A driverless truck has a safety laser scanner low in its nose, and it needs a seat. The scanner's base is 80 x 80 mm and 57 high, under a round head that must see forward and to both sides. It weighs 0.8 kg. Take the centre of its underside as datum, x forward. It has four M5 threads, 10 deep, at x = -5 and 23, y = ±28.

The truck's 6 mm steel skirt crosses behind, its outer face at x = -18, and will be cut open to suit. A rubber bumper's back face is at x = 41. It is glued to a 4 mm steel apron, at x = 37 to 41, which reaches 10 mm above the datum and will be notched to suit. Shelf plates 12 mm thick run outward on both sides, 10 to 22 mm above the datum, and can be trimmed to meet your part. The scanner goes in from inside the skirt and is screwed from below. It will be knocked and splashed by floor cleaning. 100 a year.

The scanner must sit firmly and lose none of its view, so the seat has to end below the head. I fold a U from 4 mm S235: a floor under the scanner and two upright sides. The sides stand 53 mm above the floor's top face, 4 mm short of the head.

Inside it is 88 mm wide, which leaves 4 mm each side of the base, enough to slide the scanner in from behind. The back end is open for that, and so is the front. The cradle is 64 mm long, from the skirt's inner face to 2 mm short of the bumper.

The upright sides give the skirt and both shelf plates a face to weld to, so the cradle also bridges the gap in the shelf. Four 5.5 mm holes in the floor take the screws. The sides' top front corners are rounded to 10 mm. One blank and two bends need no tooling at 100 a year.

The part in CadQuery (millimetres):

```python
"""Scanner cradle, in the truck's coordinates: the datum, the centre of the scanner's underside, is at (635, 0, 93)."""

import cadquery as cq


def grid(us, vs): return [(u, v) for u in us for v in vs]


def pair(v, about=0): return (about - v, about + v)


CLEAR = {3: 3.4, 4: 4.5, 5: 5.5, 6: 6.6, 8: 9, 10: 11, 12: 13.5, 16: 17.5}  # ISO 273 medium
STRIP_T = 4
EYE_Z = 93
EYE_W = 80
EYE_BASE = 57
EYE_SCREWS, CRADLE_X, CRADLE_Y, CRADLE_Z = grid((630, 658), pair(28)), (610, 674), EYE_W / 2 + 2 * STRIP_T, EYE_Z - STRIP_T


def block(y, z, r):
    """A block as long as the cradle, from z to the top, with its lower edges rounded."""
    return (
        cq.Workplane("XY", origin=(CRADLE_X[0], 0, z))
        .box(CRADLE_X[1] - CRADLE_X[0], 2 * y, top - z, centered=(False, True, False))
        .edges("|X and <Z")
        .fillet(r)
    )


top, r = EYE_Z + EYE_BASE - 4, 2 * STRIP_T

result = (
    block(CRADLE_Y, CRADLE_Z, r)
    .cut(block(CRADLE_Y - STRIP_T, EYE_Z, r - STRIP_T))
    .edges(">Z and >X")
    .fillet(10)
    .copyWorkplane(cq.Workplane("XY", origin=(0, 0, EYE_Z)))
    .pushPoints(EYE_SCREWS)
    .hole(CLEAR[5], STRIP_T)
)
```
